We need the part that carries the two rear casters of a 50 kg shop robot, together with its power board. Datum: the robot's centre, y forward; the underside lies 80 mm above the floor.

- It stands on M6 pillars at (±148, -54) and (±135, -113). Pillars for the deck above stand on it at (±112, -112).
- Casters at (±78, -149), with a trail of 20 mm, each with four M5 screws on a 46 mm square, through a 3 mm flange.
- The battery passes upright through it, 200 mm wide, from y = -90 to -40. Its strap stands on top of the plate, screwed down with M4 at (±116, -55).
- Power board: M3 standoffs at x = ±80, y = -107 and -187.
- A charging socket, 16 x 8.5 mm, at (0, -206), with M3 screws 27 mm apart.

Worst case, the two casters take the whole 490 N. Stay behind y = -37, within 165 mm to each side, and within a radius of 230 mm. Floors are mopped. 50 a year.

Everything here fastens at one level, so a flat plate does the whole job: 5 mm S235, laser-cut, tapped, and zinc plated against mop water.

The battery decides the outline. The plate is a U, open to the front, with a 207 mm gap, which leaves 3.5 mm on each side of the pack, and 6 mm behind it. A tongue 44 mm wide reaches back to hold the charging socket.

The casters stand 57 mm inboard of the rear pillars, and push up 77 mm inboard when both wheels have swung inward. With 245 N on each, the plate between them then bends with 245 × 77 = 19 N m. Its weakest section, through two caster holes, is 89 mm wide, so the stress is 19,000 / (89 × 25 / 6) = 51 MPa. That is low for this steel. The thickness also serves the threads: an M5 x 8 screw through the 3 mm caster flange has 5 mm left, just the plate's depth, so no nuts are needed above. The pillar holes are 6.6 mm, which lets the pillars find their places.

CAD program (OpenSCAD, mm):

```openscad
// Caster plate. It carries the rear casters, the power board and, on its tongue, the charging socket; it reaches round the battery. Its underside is z = 0, 80 mm above the floor.

$fn = 96;

CLEAR_6 = 6.6;
BRACKET_ANGLES = [220, 320];
STOP_POST_R = 176;
CASTER_PLATE_T = 5;
CASTER_PILLARS = [[-148, -54], [148, -54]];
DECK_PILLARS = [[-112, -112], [112, -112]];
CASTER_X = 78;
CASTER_Y = 149;
CASTER_HOLES = 46;
BATTERY = [200, 50, 145];
BATTERY_Y = -65;
STRAP_X = 116;
STRAP_Y = -55;
STRAP_W = 30;
TRAY_T = 1.5;
PAD_GAP = 2;
POWER_BOARD = [170, 90];
POWER_Y = -147;
BOARD_EDGE = 5;
DOCK_Y = -206;
DOCK_BODY = [16, 8.5];
DOCK_HOLES = 27;

function polar(r, angle) = [r * cos(angle), r * sin(angle)];

function grid(dx, dy, at = [0, 0]) =
    [for (i = [-1, 1], j = [-1, 1]) at + [i * dx / 2, j * dy / 2]];

CASTERS = [for (s = [1, -1]) [s * CASTER_X, -CASTER_Y]];
CASTER_SCREWS = [for (at = CASTERS) each grid(CASTER_HOLES, CASTER_HOLES, at)];
STOP_POSTS = [for (a = BRACKET_ANGLES) polar(STOP_POST_R, a)];
POWER_HOLES = grid(POWER_BOARD[0] - 2 * BOARD_EDGE, POWER_BOARD[1] - 2 * BOARD_EDGE, [0, POWER_Y]);
DOCK_SCREWS = [[-DOCK_HOLES / 2, DOCK_Y], [DOCK_HOLES / 2, DOCK_Y]];
STRAP_SCREWS = [[-STRAP_X, STRAP_Y], [STRAP_X, STRAP_Y]];

bay = BATTERY[0] / 2 + PAD_GAP + TRAY_T;
front = STRAP_Y + STRAP_W / 2;
half = [
    [bay, BATTERY_Y - BATTERY[1] / 2 - 6], [bay, front], [160, front], [160, -70], [146, -124],
    [118, -136], [112, -182], [86, -195], [22, -195], [22, DOCK_Y - 11]
];

module holes(d, places) {
    for (p = places)
        translate(p) circle(d = d);
}

// Rounds outer and inner corners alike.
module fillet(r) {
    offset(r = -r) offset(delta = r)
        offset(r = r) offset(delta = -r)
            children();
}

module rounded_rectangle(size, r) {
    offset(r = r) square([size[0] - 2 * r, size[1] - 2 * r], center = true);
}

module outline() {
    difference() {
        fillet(4)
            polygon(concat(
                [for (i = [len(half) - 1 : -1 : 0]) half[i]],
                [for (p = half) [-p[0], p[1]]]
            ));
        translate([0, DOCK_Y])
            rounded_rectangle([DOCK_BODY[0] + 1, DOCK_BODY[1] + 1], 1.5);
    }
}

linear_extrude(height = CASTER_PLATE_T)
    difference() {
        outline();
        holes(CLEAR_6, concat(CASTER_PILLARS, STOP_POSTS, DECK_PILLARS));
        holes(5, CASTER_SCREWS);
        holes(4, STRAP_SCREWS);
        holes(3, concat(POWER_HOLES, DOCK_SCREWS));
    }
```
